The beam bridges two saddles in a plate-positioning stage and carries the cross axis. 200 a year, indoors.

Datum: x from midway between the saddles, y to the rear from their centre line.

- Saddles: tops 50 x 44 mm, centred at x ±170, M4 threads at ±19 in x and ±17 in y.
- On top: a 15 mm wide rail, 263 long, centred at x -23, with seven M3 screws at 40 pitch. It must lie straight.
- Two screw mounts with M4 threads in their feet, at x -160.5 and 114.5, y ±8. A motor overhangs from x 119.5 to 167.5, 7 mm above the beam, and is fitted before the beam goes onto its saddles.
- A 22 mm wide drag chain lies along y 42.5 from x -58 to 107, held by two M3 screws at x -48, y 38.5 and 46.5. M4 cable clips at (-71, 52.5) and (187, 0).
- Load: 20 N, moving 103 mm either side of the rail's centre. It hangs in front: its weight is centred near y -55, and the plate that it carries at y -164. Its upright passes the beam's front edge at y -25.
- A drag chain's bracket is screwed to the right saddle's outer face, at x 195, and rises past the beam's end.

With 20 N at the middle of a 340 mm span, an 8 x 46 mm aluminium section sags 20 x 340³ / (48 x 69,000 x 1,963) = 0.12 mm. The load hangs 55 mm in front, so it also twists the beam. With both ends held, 1,100 N mm at the middle turns it by 550 x 170 / (26,000 x 6,990) = 0.0005 rad, which lowers the plate, 164 mm out, by another 0.08 mm. About 0.2 mm in all is enough stiffness without a deeper beam, so I mill it from 6061 flat bar and anodise it.

Seven M3 threads hold the rail, and two reamed seats take 4 mm dowels that its edge is pressed against. The mounts are screwed from below and the saddles from above. Both sets of heads sit in 8 mm counterbores with 4 mm of metal beneath, so M4 cap heads end flush.

The left saddle gets four screws. The right one gets only the outer two, as the motor covers the inner pair by the time the beam is fitted.

The chain needs a floor only where it lies. A ledge from x -95 to 115 reaches back to y 59, with R7 corners; elsewhere the beam stays 46 mm wide.

The model, in OpenSCAD:

```openscad
// Cross beam. The cross axis' drag chain lies on its rear ledge.

$fn = 96;

BED_T = 8;
CLIP_BORE = 8;
CARRIAGE_L = 59;
RAIL_W = 15;
RAIL_PITCH = 40;
SADDLE_W = 50;
SADDLE_PITCH = [34, 38];
MOUNT_T = 10;
MOUNT_PITCH = 16;
GRIP = 4;
DOWEL_D = 4;
PIN_SEAT = 3.97;
TRAVEL = [-103, 103];
GANTRY_X = 170;
LIFT_X = 23;
CHAIN_OFFSET = 42.5;
CHAIN_END = 20;
CHAIN_HOLES = 8;
BEAM_W = 46;
BEAM_LEDGE = [-95, 115, 59];
LEDGE_R = 7;
SIDES = [-1, 1];
EPS = 0.1;

// The rail and the screws along it
start = TRAVEL[0] - CARRIAGE_L / 2;
end = TRAVEL[1] + CARRIAGE_L / 2;
gaps = floor((end - start - 12) / RAIL_PITCH);
rail_holes = [for (k = [0 : gaps]) (start + end) / 2 + RAIL_PITCH * (k - gaps / 2)];

// x of the chain's fixed end, near the middle of the travel
chain_x = min((TRAVEL[0] + TRAVEL[1]) / 2, -CHAIN_END - 5);
clip_eye = CLIP_BORE / 2 + 6;

x = GANTRY_X + SADDLE_W / 2 - 0.5;
y = BEAM_W / 2;
left = BEAM_LEDGE[0];
right = BEAM_LEDGE[1];
back = BEAM_LEDGE[2];

module through(d) {
    translate([0, 0, -EPS]) cylinder(d = d, h = BED_T + 2 * EPS);
}

// A counterbored hole whose screw head bears on z = 0.
module sunk(hole, head, grip = GRIP, depth = 10) {
    translate([0, 0, -grip - EPS]) cylinder(d = hole, h = grip + 2 * EPS);
    cylinder(d = head, h = depth);
}

module outline() {
    offset(r = -LEDGE_R) offset(delta = LEDGE_R) {
        translate([-x, -y]) square([2 * x, 2 * y]);
        offset(r = LEDGE_R) offset(delta = -LEDGE_R)
            translate([left, 0]) square([right - left, back]);
    }
}

// What the bed needs for the axis: threads and dowel seats for the rail, and sunk holes for the mounts.
module axis_holes() {
    for (hole = rail_holes)
        translate([hole, 0, 0]) through(3);

    // A rail is pressed against two dowels as it is screwed down.
    for (hole = [rail_holes[0], rail_holes[gaps]])
        translate([hole, (RAIL_W + DOWEL_D) / 2, 0]) through(PIN_SEAT);

    // The mounts' screws come through the bed from its far side.
    for (mount = [start - MOUNT_T / 2, end + MOUNT_T / 2], s = SIDES)
        translate([mount, s * MOUNT_PITCH / 2, BED_T - GRIP])
            rotate([180, 0, 0]) sunk(4.5, 8);
}

module beam_screws() {
    for (s = SIDES, i = SIDES, j = SIDES)
        if (s < 0 || i > 0)  // only the outer two on the right, clear of the motor
            translate([s * GANTRY_X + i * SADDLE_PITCH[1] / 2, j * SADDLE_PITCH[0] / 2, GRIP])
                sunk(4.5, 8);
}

module chain_holes() {
    for (s = SIDES)
        translate([chain_x, CHAIN_OFFSET + s * CHAIN_HOLES / 2, 0]) through(3);

    // Holds the leads just before the fixed end.
    translate([chain_x - CHAIN_END - 3, CHAIN_OFFSET + clip_eye, 0]) through(4);
}

difference() {
    linear_extrude(BED_T) outline();
    translate([-LIFT_X, 0, 0]) {
        axis_holes();
        chain_holes();
    }
    beam_screws();
    translate([187, 0, 0]) through(4);  // cable clip
}
```
